A 3,000 kg chain hoist has two spur stages, and this shaft joins them: the first gear drives it, and it drives the load gear. From the rear bearing's rear face it meets a 6305 bearing at 0 to 17, the load gear (74 teeth, module 2.5, shift -0.4, teeth thinned by 0.1 mm, axes 108.75 mm apart) at 23 to 78, the first gear's hub (28 mm bore, two opposite 8 mm keyways) at 80 to 114, and a 6205 bearing at 114 to 129. It turns at 126 rpm in splashed oil, passes up to 254 N m as it lifts the rated load, friction included, and 1.45 times that when the overload clutch slips, and must keep its teeth bearing along their length although the load tilts the load gear by 0.2 degrees, in the sense of a left-handed helix on this shaft; yearly need is 3,000.

With 74 teeth on the load gear, the centre distance leaves 13 here. Their root circle is 28.25 mm, hardly more than the 28 mm seat beside it, so a separate pinion would have no wall. I hob the teeth into the shaft, shifted by +0.4 against undercut.

254 N m at 16.25 mm is 15.6 kN on the teeth. That calls for 16MnCr5, turned from bar, case-hardened and ground on its seats. Small reliefs at the shoulders let the grinding wheel run out.

The 6305 needs a shoulder 32 mm across. At 28 mm, the ring's 1.1 mm corner would leave it 0.4 mm to bear on at best. So the length between this bearing and the teeth is a collar of 34 mm, whose face is flat out to 32 mm, inside a 1 mm chamfer; that leaves the ring 2.4 mm.

The load gear's tips come within 14.75 mm of this shaft's axis, and a closed collar wouldn't slide in past them. The hob therefore runs right through the collar. The ring bears on the 13 lands that remain, which is ample: the slant of the teeth pushes along the shaft with only 55 N.

The teeth are 59 mm long and pass the load gear by 2 mm at each end. They slant by 0.2 degrees to lie flat on the tilted gear. Over 55 mm that is 0.19 mm, which would leave almost no play if both gears were thinned by 0.1, so these teeth are thinned by 0.2.

At the first gear the torque makes 18 kN on the shaft's surface, which two keys share.

The model, in build123d:

```python
"""Countershaft, along z. The rear bearing's rear face, from which the brief measures, lies at z = 38."""

import math
from build123d import *

PRESS = 0.04
JOURNAL = 0.01


def polar(r, angle):
    return (r * math.cos(math.radians(angle)), r * math.sin(math.radians(angle)))


SECOND = (2.5, 13, 74)
SHIFT = 0.4
BACKLASH = 0.1
LEAD_CORRECTION, CORRECTED_BACKLASH = -0.2, 0.2  # the second pinion's teeth slant so many degrees, left-handed, to lie on the load gear as the load tilts it
LOAD_GEAR_Z = 61
FIRST_GEAR_Z = 118
COVER_SEATS = 152
FIRST_GEAR_BORE = 28
RELIEF = (0.5, 2, 0.5)
COUNTER_SEAT = 38
BEARINGS = {4210: (50, 90, 23), 6004: (20, 42, 12), 6205: (25, 52, 15), 6206: (30, 62, 16), 6210: (50, 90, 20), 6302: (15, 42, 13), 6305: (25, 62, 17)}


def slope(angle):
    return math.tan(math.radians(angle))


def turn(*points, mode=Mode.ADD):
    """Revolves an outline of (diameter, z) about z; a third number rounds that corner."""
    with BuildSketch(Plane.XZ) as half:
        with BuildLine():
            Polyline(*[(d / 2, z) for d, z, *_ in points], close=True)
        make_face()
        for d, z, r in (point for point in points if len(point) == 3):
            fillet(half.vertices().sort_by_distance((d / 2, z, 0))[0], r)
    revolve(half.sketch, axis=Axis.Z, mode=mode)


def shaft(start, *steps, lead=0.5, root=0):
    """A stepped shaft from z = start through (diameter, z of its end). High steps have a chamfer and the root radius, low ones are a short cone."""
    def edge(d, other, z, way):
        if d - other > 2 * lead + 1.8:
            return [(d - 2 * lead, z), (d, z + way * lead)][::way]
        if root and other - d > 2 * (root + lead) + 1:
            return [(d, z, root)]
        return [(d, z + 2 * way * (0.1 < d - other < 1.8))]

    points, z = [(0, start)], start
    sizes = [0, *(d for d, _ in steps), 0]
    for before, (d, end), after in zip(sizes, steps, sizes[2:]):
        points += edge(d, before, z, 1) + edge(d, after, end, -1)
        z = end
    turn(*points, (0, z))


def neck(d, z0, z1, r):
    """A turned groove down to diameter d, with round corners."""
    turn((d, z0, r), (d, z1, r), (FAR, z1), (FAR, z0), mode=Mode.SUBTRACT)


def relief(d, shoulder, way):
    """The neck that lets the grinding wheel run out where a seat of diameter d meets its shoulder."""
    depth, width, r = RELIEF
    return (d - 2 * depth, shoulder, shoulder + way * width, r)


def journal(number, z):
    """The step of a shaft that carries this bearing from z on."""
    return (BEARINGS[number][0] + JOURNAL, z + BEARINGS[number][2])


def slot(a, b, width, z=0, plane=Plane.XY):
    with BuildSketch(plane.offset(z)) as sketch:
        with Locations(((a[0] + b[0]) / 2, (a[1] + b[1]) / 2)):
            SlotCenterToCenter(math.dist(a, b), width, rotation=math.degrees(math.atan2(b[1] - a[1], b[0] - a[0])))
    return sketch.sketch


def keyseat(d, key, z, side=1):
    """DIN 6885 A seat on the shaft's +x or -x side; key: width, height, length, depth in the shaft."""
    width, height, length, depth = key
    floor = Plane((side * (d / 2 - depth), 0, z), x_dir=(0, 0, 1), z_dir=(side, 0, 0))
    extrude(slot((-(length - width) / 2, 0), ((length - width) / 2, 0), width, plane=floor), height, mode=Mode.SUBTRACT)


def teeth(module, count, shift, z, thin=BACKLASH, grow=0, addendum=1):
    """Involute teeth of 20 degrees, the first on +x; thin comes off each tooth, grow goes on tips and roots."""
    pitch_r, pressure = module * count / 2, math.radians(20)
    base, tip, root = pitch_r * math.cos(pressure), pitch_r + module * (addendum + shift) + grow, pitch_r - module * (1.25 - shift) + grow

    def half(r):
        roll = math.acos(min(base / r, 1))
        width = module * (math.pi / 2 + 2 * shift * math.tan(pressure)) - thin
        return math.degrees(width / (2 * pitch_r) + math.tan(pressure) - pressure - math.tan(roll) + roll)

    low = max(base, root)
    radii = [low + (tip - low) * t for t in (0, 0.12, 0.35, 0.65, 1)]
    step = 360 / count
    with BuildLine(mode=Mode.PRIVATE) as tooth:
        for side in (-1, 1):
            Spline(*[polar(r, side * half(r)) for r in radii])
            if low > root:
                Line(polar(root, side * half(low)), polar(low, side * half(low)))
        ThreePointArc(polar(tip, -half(tip)), (tip, 0), polar(tip, half(tip)))
        ThreePointArc(polar(root, half(low)), polar(root, step / 2), polar(root, step - half(low)))
    with BuildSketch(Plane.XY.offset(z)) as sketch:
        make_face([edge.rotate(Axis.Z, k * step) for k in range(count) for edge in tooth.edges()])
    return sketch.sketch


def tip_d(module, count, shift):
    return module * (count + 2 + 2 * shift)


def hob(module, count, shift, z0, z1, thin=BACKLASH, helix=0):
    """Cuts the tooth gaps in a turned blank."""
    with BuildSketch(Plane.XY.offset(z0)) as gaps:
        Circle(tip_d(module, count, shift) / 2 + module)
        add(teeth(module, count, shift, 0, thin, addendum=1.1), mode=Mode.SUBTRACT)
    if helix:
        twist = math.degrees((z1 - z0) * slope(helix) / (module * count / 2))
        add(Solid.extrude_linear_with_rotation(gaps.sketch.face().rotate(Axis.Z, -twist / 2), (0, 0, z0), (0, 0, z1 - z0), twist), mode=Mode.SUBTRACT)
    else:
        extrude(gaps.sketch, z1 - z0, mode=Mode.SUBTRACT)


GEAR_KEY = (8, 7, 28, 4)
GEAR_KEY_Z = 135.5
FAR = 400  # past the end of any piece
COUNTER_PINION_Z = LOAD_GEAR_Z - 2
COUNTER_COLLAR = 34  # the 6305's shoulder: flat out to 32, inside its chamfer
HOB_RUNOUT = 5  # past both ends of the teeth: the gaps go through the collar, so that it slides in past the load gear
COUNTER_RELIEFS = [relief(BEARINGS[6305][0], COUNTER_SEAT + BEARINGS[6305][2], -1),
                   relief(FIRST_GEAR_BORE, FIRST_GEAR_Z, 1), relief(BEARINGS[6205][0], COVER_SEATS, 1)]

with BuildPart() as part:
    shaft(COUNTER_SEAT, journal(6305, COUNTER_SEAT), (COUNTER_COLLAR, COUNTER_PINION_Z), (tip_d(*SECOND[:2], SHIFT), FIRST_GEAR_Z),
          (FIRST_GEAR_BORE + PRESS / 2, COVER_SEATS), journal(6205, COVER_SEATS), lead=1)
    for size in COUNTER_RELIEFS:
        neck(*size)
    for side in (1, -1):
        keyseat(FIRST_GEAR_BORE, GEAR_KEY, GEAR_KEY_Z, side)
    hob(*SECOND[:2], SHIFT, COUNTER_PINION_Z - HOB_RUNOUT, FIRST_GEAR_Z + HOB_RUNOUT, CORRECTED_BACKLASH, LEAD_CORRECTION)

result = part.part
```
